A camera head has an upright tube standing on a horizontal arm. This piece sits in the upright's foot and gives the arm's screws something to pull on. Heights count from the arm's flat top.

- The upright is 21.4 mm (along the arm) × 34.1 mm inside, with 2 mm walls. Each wall has a 3.7 mm hole in its middle, 3.175 mm up, for a 6-32 screw 6.35 mm long.
- Four 6-32 screws come up through the arm, 13.8 mm apart along it and 26 mm across, and reach 6.35 mm up.
- A servo lead runs down the centre through a flanged plastic bush, 11.96 mm outside, 11.5 mm long under its flange. The bush must also line the arm's 2 mm top wall.
- The camera bends the joint along the arm with 3 N m, and the tilt drive bends it across with up to 4.9 N m.
- 500 are needed each year.

With threads needed from below and from all four sides, a solid block is the plain answer: 6061-T6 flat bar, milled to 21.2 × 33.9 mm. It slides into the upright with 0.1 mm a side, helped by a 0.4 mm chamfer on top.

The height is 7.94 mm. That buries the arm's screws, which use 6.35 mm of thread, and lets the 11.5 mm bush reach 3.6 mm below the block, through the arm's wall. Taking the camera's 3 N m between the two rows of screws alone gives 3 / 0.0138 / 2 = 109 N on each, which is little for a 6-32 thread.

The central hole is 11.91 mm, so the bush presses in by 0.05 mm. One thread in each side takes the upright's screws. On the two wide sides their tips stop 0.4 mm short of the bush. The side threads are cut in a jig. Hidden in the tube, the block is left bare.

The part in build123d (millimetres):

```python
"""Corner block."""

from build123d import *

IN = 25.4
LEAD_IN = 0.4
PLAY = 0.2  # of a plug in its tube; the plugs are milled to suit each lot of tube
SCREW_D = 3.5
TAP_DRILL = 2.7
SIDE_THREAD = 5.5  # depth of the threads in the plugs' sides
WALL = 2.0  # of all tubes
TUBE_W = 1.5 * IN
TUBE_H = IN
END_HOLE = IN / 8  # from a tube's end to its screw holes
PLUG_W = TUBE_W - 2 * WALL - PLAY
PLUG_R = 1.5
CORNER_SCREW_X = 6.9
CORNER_SCREW_Y = 13
BLOCK_W, BLOCK_H = TUBE_H - 2 * WALL - PLAY, 5 / 16 * IN
BUSH_D = 15 / 32 * IN
CORNER_HOLES = [(x * CORNER_SCREW_X, y * CORNER_SCREW_Y) for x, y in ((1, 1), (-1, 1), (-1, -1), (1, -1))]
SIDES = [Vector(0, -1, 0), Vector(1, 0, 0), Vector(0, 1, 0), Vector(-1, 0, 0)]


def side_places(half_x, half_y, z, offsets):
    """Places on the four sides of a block, z pointing outward."""
    return [
        Plane(origin=Vector(side.X * half_x, side.Y * half_y, z) + Vector(-side.Y, side.X, 0) * offset, x_dir=(0, 0, 1), z_dir=side).location
        for side in SIDES
        for offset in offsets
    ]


def plug_outline(width=PLUG_W):
    with BuildSketch() as outline:
        RectangleRounded(width, PLUG_W, PLUG_R)
    return outline.sketch


with BuildPart() as block:
    extrude(plug_outline(BLOCK_W), BLOCK_H)
    Hole(BUSH_D / 2)
    chamfer(block.edges().group_by(Axis.Z)[-1], LEAD_IN)
    with Locations(*CORNER_HOLES):
        Hole(SCREW_D / 2)
    with Locations(*side_places(BLOCK_W / 2, PLUG_W / 2, END_HOLE, (0,))):
        Hole(SCREW_D / 2, SIDE_THREAD)
        Hole(TAP_DRILL / 2, PLUG_W / 2)

result = block.part
```
